- Carries the units of a wet grinder, about 1.7 t; lifted with them by slings. 40 a year.
- Datum: floor, machine's middle, work line; places x/y, mm.
- Seats at z 420, dowels 10:
  - rail bed x −1180…1200, y ±78; M12 x −1145+385i (i=0…6)/±66; dowels −1100/−66, 1120/−66; its flange reaches 14 beyond the seat all round, and squeezes a 4 mm gasket to 3 on the trough's 2 mm floor, which lies on the deck
  - columns, centres x −775, −400, −25, width 330, y 110…430; M16 ±60/180, ±110/395; dowels ±110/340
  - feed stand, centre x 410, width 210, y 108…410; M12 ±55/150, ±55/350; dowels 0/150, 0/350
- Threads at z 415: M10 570,1302/150,380; M8 −1440,−1260/−130; M6 400,750,1100,1450/−160, −966,284/160,440,690, 328,498/444, 1122,1172/240; M5 −820,−440,−110,220/508.
- Duct 120x80 at x −480: top z 366 at y −140, falls 5° rearward; 76 spout enters there. Rear flange: M6 ±82/±45 about z 245, face y 780.
- Feet: M20, pads 70, at ±1410/−140,700.
- Grinding adds 300 N per column.

The base must keep three columns and the rail bed in line, so it is one iron casting, stress relieved before milling. Forty a year suit foam patterns, which also allow ribs and windows without draft.

It is a box 3,000 x 1,000 mm, open below, with 16 mm walls and a 22 mm deck. Ribs 12 mm thick frame each column's foot within 25 mm of its edges, so the load runs straight into them. Each rib bay has a 100 mm core opening.

The heavy units stand on pads raised 5 mm, which keeps precise milling to small areas. The deck under the trough, from x −1209 to the right end and from the front to y 100, is rough-milled too, 5 ± 0.5 mm below the rail bed's pad, or the trough's gasket may leak. The M16 threads need 36 mm with the drill's run-out. Deck and pad give 27, so bosses add 20 below.

Four plinths 2 mm clear of the floor hold the feet; their recesses, 76 mm wide, take the pads. Windows in the ends admit slings and the levelling spanner. The slings run from end to end under the cross ribs. Square edges could cut a sling under the machine's 2.9 t, so the windows' edges are rounded by 7 mm, and a bead of 16 mm gives each cross rib a lower edge of 8 mm radius. The windows are 86 mm wide; at 100 mm, their rounding would run into the box's corners. The slings need edge sleeves at both.

CAD program (build123d, mm):

```python
"""Base."""

import math
from functools import cache
from build123d import *

BASE_L, BASE_Y = 3000, (-220, 780)
PLINTH_H, DECK, PAD = 75, 415, 420
PLINTHS_X = [(-1465, -920), (485, 1465)]
PLINTHS_Y = [(-205, -75), (635, 765)]
BASE_WALL, BASE_TOP, BASE_RIB, SOLE = 16, 22, 12, 40
CROSS_RIBS, LONG_RIBS = (-960, -590, -210, 160, 560, 1020), (105, 440)
FEET = [(x, sum(y) / 2) for x in (-1410, 1410) for y in PLINTHS_Y]  # levelling feet
FOOT_RECESS, FOOT_GAP, BASE_EARTH_AT, RISER_EARTH_AT = (76, 14), 2, (1172, 240), (1122, 240)
HEAD_PITCH, LOWER_X = 375, -400
HEADS_X = (LOWER_X + HEAD_PITCH, LOWER_X, LOWER_X - HEAD_PITCH)
COLUMN_W = 330
COLUMN_FRONT = 110
COLUMN_REAR = 430
COLUMN_BOLTS = [(-60, 180), (60, 180), (-110, 395), (110, 395)]
COLUMN_DOWELS = [(-110, 340), (110, 340)]
FEED_X = 410
STAND_W = 210
STAND_Y = (108, 410)
STAND_BOLTS, STAND_DOWELS = [(x, y) for x in (-55, 55) for y in (150, 350)], [(0, 150), (0, 350)]
FEED_HOUSING_REAR = 430
FEED_HOUSING_SCREWS_X = (328, 498)
FEED_HOUSING_FEET = [(x, FEED_HOUSING_REAR + 14) for x in FEED_HOUSING_SCREWS_X]
SUMP_X = -480
SPOUT_AT = (SUMP_X, -140)
SPOUT_HOLE = 88
DUCT_W = 120
DUCT_H = 80
DUCT_Z = 366
DUCT_FALL = 5
DUCT_FLANGE_T = 4
DUCT_SCREWS = [(x, z) for x in (-82, 82) for z in (-45, 45)]
BED_X = (-1180, 1200)
BED_PAD_W = 156
BED_BOLTS = [(-1145 + 385 * i, y) for i in range(7) for y in (-66, 66)]
BED_DOWELS = [(-1100, -66), (1120, -66)]
TROUGH_SCREWS = [(400 + 350 * i, -160) for i in range(4)]  # for the trough's right part; further left, the rail bed holds it down
HOOD_X = (-950, 300)
HOOD_SCREWS = [(x - 16, y) for x in HOOD_X for y in (160, 440, 690)]
G18, G14, G38, G12 = 9.73, 13.16, 16.66, 20.96
TRAY_BOLTS_X = (-1440, -1260)
TRAY_FOOT_Y = -130
RISER_BOLTS = [(x, y) for x in (570, 1302) for y in (150, 380)]
CABLE_Y = 490
SADDLE_HOLE = 18
SADDLES_X = (220, -110, -440, -820)
PITCH = {4: 0.7, 5: 0.8, 6: 1, 8: 1.25, 10: 1.5, 12: 1.75, 16: 2, 20: 2.5, G18: 0.907, G14: 1.337, G38: 1.337, G12: 1.814}
ADD, CUT = Mode.ADD, Mode.SUBTRACT
RIGHT = (1, 0, 0)
REAR = (0, 1, 0)
UP = (0, 0, 1)
CENTRE = [(0, 0)]


def ends(span):
    return sorted(span) if isinstance(span, (tuple, list)) else (-span / 2, span / 2)


def about(middle, width):
    return middle - width / 2, middle + width / 2


def inset(span, by):
    low, high = ends(span)
    return low + by, high - by


def rectangle(u, v, radius=0):
    (u0, u1), (v0, v1) = ends(u), ends(v)
    return [(u0, v0, radius), (u1, v0, radius), (u1, v1, radius), (u0, v1, radius)]


def across(axis, level):
    """The plane across an axis at that level, and the way of the axis."""
    return {"x": (Plane.YZ.offset(level), RIGHT), "y": (Plane.XZ.offset(-level), REAR), "z": (Plane.XY.offset(level), UP)}[axis]


def outline(corners):
    """A sketch through corners (u, v) or (u, v, radius)."""
    with BuildSketch(mode=Mode.PRIVATE) as sketch:
        with BuildLine():
            Polyline([c[:2] for c in corners], close=True)
        make_face()
        for u, v, radius in (c for c in corners if len(c) == 3 and c[2]):
            fillet(sketch.vertices().sort_by_distance((u, v, 0))[0], radius)
    return sketch.sketch


def pull(sketch, axis, span, mode=ADD):
    low, high = ends(span)
    plane, way = across(axis, low)
    add(extrude(plane * sketch, high - low, dir=way, mode=Mode.PRIVATE), mode=mode)


def prism(axis, corners, span, mode=ADD):
    pull(outline(corners), axis, span, mode)


def plate(axis, u, v, span, radius=0, mode=ADD):
    prism(axis, rectangle(u, v, radius), span, mode)


def rooms(cells, radius):
    """Cored rooms (x, y, z) with all their corners filleted."""
    with BuildPart(mode=Mode.PRIVATE) as cores:
        for cell in cells:
            block(*cell)
        fillet(cores.edges(), radius)
    add(cores.part, mode=CUT)


def block(x, y, z, mode=ADD):
    spans = [ends(s) for s in (x, y, z)]
    with Locations(tuple(low for low, _ in spans)):
        Box(*(high - low for low, high in spans), align=Align.MIN, mode=mode)


def rounds(axis, d, span, at=CENTRE, mode=ADD):
    with BuildSketch(mode=Mode.PRIVATE) as sketch, Locations(*at):
        Circle(d / 2)
    pull(sketch.sketch, axis, span, mode)


def holes(axis, d, span, at=CENTRE):
    rounds(axis, d, span, at, CUT)


def tapped(axis, m, face, depth, at=CENTRE):
    """Blind threads from a face; a negative depth runs against the axis. The drill goes three pitches further."""
    holes(axis, m, (face, face + depth), at)
    holes(axis, round(m - PITCH[m], 1), (face, face + depth + math.copysign(3 * PITCH[m], depth)), at)


def reamed(axis, d, face, depth, at=CENTRE):
    """Blind holes for dowels; the drill goes a little further."""
    holes(axis, d, (face, face + depth), at)
    holes(axis, d - 0.2, (face, face + depth + math.copysign(1.5, depth)), at)


BASE_PADS = [rectangle(BED_X, BED_PAD_W, 10), rectangle(about(FEED_X, STAND_W), STAND_Y, 10),
             rectangle(about(LOWER_X, 2 * HEAD_PITCH + COLUMN_W), (COLUMN_FRONT, COLUMN_REAR), 10)]
BASE_THREADS = [(12, PAD, 24, BED_BOLTS + [(FEED_X + x, y) for x, y in STAND_BOLTS]),
                (16, PAD, 30, [(head + x, y) for head in HEADS_X for x, y in COLUMN_BOLTS]),
                (10, DECK, 22, RISER_BOLTS), (8, DECK, 23, [(x, TRAY_FOOT_Y) for x in TRAY_BOLTS_X])]
BASE_DOWELS = BED_DOWELS + [(FEED_X + x, y) for x, y in STAND_DOWELS] + [(head + x, y) for head in HEADS_X for x, y in COLUMN_DOWELS]
DOWEL_DEPTH, BASE_CORNER, BASE_EDGE = 18, 24, 8
RIB_BEAD, WINDOW_EDGE = 16, 7  # the slings bear on both: diameter, and radius


def duct_z(y):
    """The height of the swarf duct's middle."""
    fall = math.radians(DUCT_FALL)
    return DUCT_Z - (y - SPOUT_AT[1]) * math.tan(fall) - DUCT_H / 2 / math.cos(fall)


DUCT_EXIT_Z = duct_z(BASE_Y[1] + DUCT_FLANGE_T / 2)


def sling_window(y, z, wall):
    """A window with rounded edges in an end wall: a larger opening, filled in by a frame."""
    outer = inset(y, -WINDOW_EDGE - 1), inset(z, -WINDOW_EDGE - 1)
    with BuildPart(mode=Mode.PRIVATE) as frame:
        plate("x", *outer, wall)
        plate("x", y, z, wall, 25, CUT)
        fillet(frame.edges().filter_by(GeomType.CIRCLE), WINDOW_EDGE)  # runs on from the corners along the straight edges
    plate("x", *outer, wall, 0, CUT)
    add(frame.part)


@cache
def base_casting():
    """Ribbed iron casting, open below. The windows in its ends take the slings and the levelling spanner."""
    under, ribs_from = DECK - BASE_TOP, 155
    room_x, room_y = inset(BASE_L, BASE_WALL), inset(BASE_Y, BASE_WALL)

    def bays(room, ribs):
        faces = [room[0], *(face for rib in ribs for face in about(rib, BASE_RIB)), room[1]]
        return list(zip(faces[::2], faces[1::2]))

    bays_x, bays_y = bays(room_x, CROSS_RIBS), bays(room_y, LONG_RIBS)
    with BuildPart() as part:
        plate("z", BASE_L, BASE_Y, (PLINTH_H, DECK), BASE_CORNER)
        fillet(part.edges().group_by(Axis.Z)[-1] + part.edges().group_by(Axis.Z)[0], BASE_EDGE)
        # Ribs, with a core opening in each bay
        rooms([(x, y, (ribs_from - 30, under)) for x in bays_x for y in bays_y], 12)
        holes("x", 100, inset(room_x, 100), [(sum(y) / 2, (ribs_from + under) / 2) for y in bays_y])
        holes("y", 100, inset(room_y, 100), [(sum(x) / 2, (ribs_from + under) / 2) for x in bays_x])
        plate("z", room_x, room_y, (PLINTH_H + BASE_WALL, ribs_from), 10, CUT)
        plate("z", room_x, (PLINTHS_Y[0][1], PLINTHS_Y[1][0]), (PLINTH_H, ribs_from), 10, CUT)
        rounds("y", RIB_BEAD, room_y, [(x, ribs_from + 2) for x in CROSS_RIBS])  # beads for the slings, round the ribs' lower edges
        for y in PLINTHS_Y:
            for x in PLINTHS_X:
                plate("z", x, y, (FOOT_GAP, PLINTH_H), 10)
            rooms([(inset(x, BASE_WALL), inset(y, BASE_WALL), (SOLE, ribs_from - 20)) for x in PLINTHS_X], 10)
            for side in (-1, 1):
                sling_window(inset(y, 22), (110, 260), (side * room_x[1], side * BASE_L / 2))
        # The way of the swarf duct
        holes("z", SPOUT_HOLE, (under - BASE_RIB, DECK), [SPOUT_AT])
        for y in (*LONG_RIBS, BASE_Y[1] - BASE_WALL / 2):
            plate("y", about(SUMP_X, DUCT_W + 14), about(duct_z(y), DUCT_H + 16), about(y, BASE_WALL), 10, CUT)
        # Pads, and bosses under the threads
        for pad in BASE_PADS:
            prism("z", pad, (DECK, PAD))
        rounds("z", 38, (under - 20, under + 1), [place for *_, row in BASE_THREADS for place in row])
    return part.part


with BuildPart() as part:
    add(base_casting())
    for m, face, depth, row in BASE_THREADS:
        tapped("z", m, face, -depth, row)
    reamed("z", 10, PAD, -DOWEL_DEPTH, BASE_DOWELS)
    tapped("z", 6, DECK, -12, TROUGH_SCREWS + HOOD_SCREWS + [BASE_EARTH_AT, RISER_EARTH_AT] + FEED_HOUSING_FEET)
    tapped("z", 5, DECK, -10, [(x, CABLE_Y + SADDLE_HOLE) for x in SADDLES_X])
    holes("y", 6, (BASE_Y[1] - BASE_WALL, BASE_Y[1]), [(SUMP_X + x, DUCT_EXIT_Z + z) for x, z in DUCT_SCREWS])
    holes("z", 20, (0, SOLE), FEET)
    holes("z", FOOT_RECESS[0], (0, FOOT_RECESS[1]), FEET)

result = part.part
```
